The cage of a scrap grapple has four pairs of these uprights. Each pair carries one tine at its foot and one cylinder at its head. Positions are (distance from the upright axis, height) in mm.
- Top plate: upper face at 1356, 25.4 thick, with a flat edge 127 from the axis.
- Lower plate: upper face at 795, 25.4 thick. Slots 16.7 wide, open outward from 214, lie 62 to each side of the tine's middle.
- Tine pivot at (290, 775), where a bearing piece with a 54 mm spigot and a 104 mm collar is let in.
- A cross plate between the pair, from 127 to 159 out and 1255 to 1366 high, takes the cylinder's push of 126 kN, which acts at (215, 1327).
- The pivot pulls outward and down with up to 170 kN per pair.
- The frame must locate itself for welding. 400 a year.

Seen from the side, this is a flat load path from pivot to cylinder mount, so I cut it from 16 mm S355 plate by laser. The plate drops into the 16.7 mm slots, which space each pair without measuring.

A lip hooks 10 mm over the edge of the top plate, a foot stands on the lower plate from 161 to 214, and the outer part runs down through the slot to the pivot. Height and radius are thus set before the first weld.

With the tine closed, the pair carries 116 kN of downward pull. Each rib is narrowest just under the cross plate, at about 57 mm: 58 kN / (57 × 15.9) is 64 MPa of direct tension. The cylinder pushes 48 mm further out; even if the top plate takes the inward part of that push, bending could add some 320 MPa and pass yield. A strain test must settle this.

Round the pivot the ear has a radius of 53 mm, just outside the 104 mm collar, and its 54.4 mm hole centres the spigot.

The part in OpenSCAD (millimetres):

```openscad
// Rib.

$fn = 96;

PLATE_16 = 15.88;
PLATE_25 = 25.4;
WELD_GAP = 0.2;     // where a cut edge lies on a round face
PLATE_BREAK = 0.3;  // on the cut edges of plates that are too large for the tumbler
PIVOT = [290, 775];
TOP_Z = 1356;
TOP_FLAT = 127;
LOWER_Z = 795;
LOWER_SLOT_R = 214;
RIB_TOP = 1366;
RIB_LIP_R = 117;
RIB_SHOULDER_R = 168;
RIB_WAIST = [292, 878];
RIB_NECK_ANGLE = 75;
RIB_KNEE = [195, 869];
RIB_FOOT_R = 161;
RIB_EAR_R = 53;
BOSS_SPIGOT = 54;

thickness = PLATE_16;
eps = 0.01;

function polar(r, angle, centre = [0, 0]) = centre + r * [cos(angle), sin(angle)];

function seen_from(origin, points) = [for (p = points) p - origin];

function unit(v) = v / norm(v);

function arc(r, start, sweep, centre = [0, 0]) =
    let (steps = max(2, ceil($fn * abs(sweep) / 360)))
    [for (i = [0 : steps]) polar(r, start + sweep * i / steps, centre)];

// The corner b between a and c, rounded to radius r
function fillet(a, b, c, r) =
    r == 0 ? [b] :
    let (
        u = unit(a - b),
        v = unit(c - b),
        half = acos(u * v) / 2,
        centre = b + unit(u + v) * r / sin(half),
        from = b + u * r / tan(half) - centre,
        sweep = -sign(cross(u, v)) * (180 - 2 * half)
    )
    arc(r, atan2(from[1], from[0]), sweep, centre);

// A clockwise outline with every side moved inwards by d
function inset(points, d) =
    let (n = len(points))
    [for (i = [0 : n - 1])
        let (
            u = unit(points[i] - points[(i + n - 1) % n]),
            v = unit(points[(i + 1) % n] - points[i]),
            normals = [u[1] + v[1], -u[0] - v[0]]
        )
        points[i] + normals * d / (1 + u * v)];

// About the pivot. It hooks over the top plate and stands on the lower one.
function rib_outline() =
    let (
        neck = polar(RIB_EAR_R, RIB_NECK_ANGLE),
        corners = seen_from(PIVOT, [
            [LOWER_SLOT_R, PIVOT[1] - RIB_EAR_R],
            [LOWER_SLOT_R, LOWER_Z],
            [RIB_FOOT_R, LOWER_Z],
            [RIB_FOOT_R, LOWER_Z + 4],
            RIB_KNEE,
            [TOP_FLAT, TOP_Z - PLATE_25],
            [TOP_FLAT, TOP_Z],
            [RIB_LIP_R, TOP_Z],
            [RIB_LIP_R + 5, RIB_TOP],
            [RIB_SHOULDER_R, RIB_TOP],
            RIB_WAIST
        ]),
        radii = [8, 0, 0, 0, 30, 0, 0, 0, 0, 8, 200],
        path = concat([[0, -RIB_EAR_R]], corners, [neck])
    )
    concat(
        [for (i = [0 : len(corners) - 1])
            each fillet(path[i], path[i + 1], path[i + 2], radii[i])],
        arc(RIB_EAR_R, RIB_NECK_ANGLE, -90 - RIB_NECK_ANGLE)
    );

// A clockwise outline as a plate, with its edges broken on both faces
module plate(outline, t, c) {
    n = len(outline);
    small = inset(outline, c);
    points = concat(
        [for (p = small) [p[0], p[1], 0]],
        [for (p = outline) [p[0], p[1], c]],
        [for (p = outline) [p[0], p[1], t - c]],
        [for (p = small) [p[0], p[1], t]]
    );
    sides = [for (k = [0 : 2], i = [0 : n - 1])
        let (j = (i + 1) % n, low = k * n, high = low + n)
        each [[high + j, high + i, low + i], [high + j, low + i, low + j]]];
    polyhedron(
        points = points,
        faces = concat(
            [[for (i = [n - 1 : -1 : 0]) i]],
            sides,
            [[for (i = [0 : n - 1]) 3 * n + i]]
        ),
        convexity = 6
    );
}

// A through hole, with its edges broken on both faces
module hole(r, t, c) {
    rotate_extrude()
        polygon([
            [0, -eps],
            [r + c + eps, -eps],
            [r, c],
            [r, t - c],
            [r + c + eps, t + eps],
            [0, t + eps]
        ]);
}

difference() {
    plate(rib_outline(), thickness, PLATE_BREAK);
    hole(BOSS_SPIGOT / 2 + WELD_GAP, thickness, PLATE_BREAK);
}
```
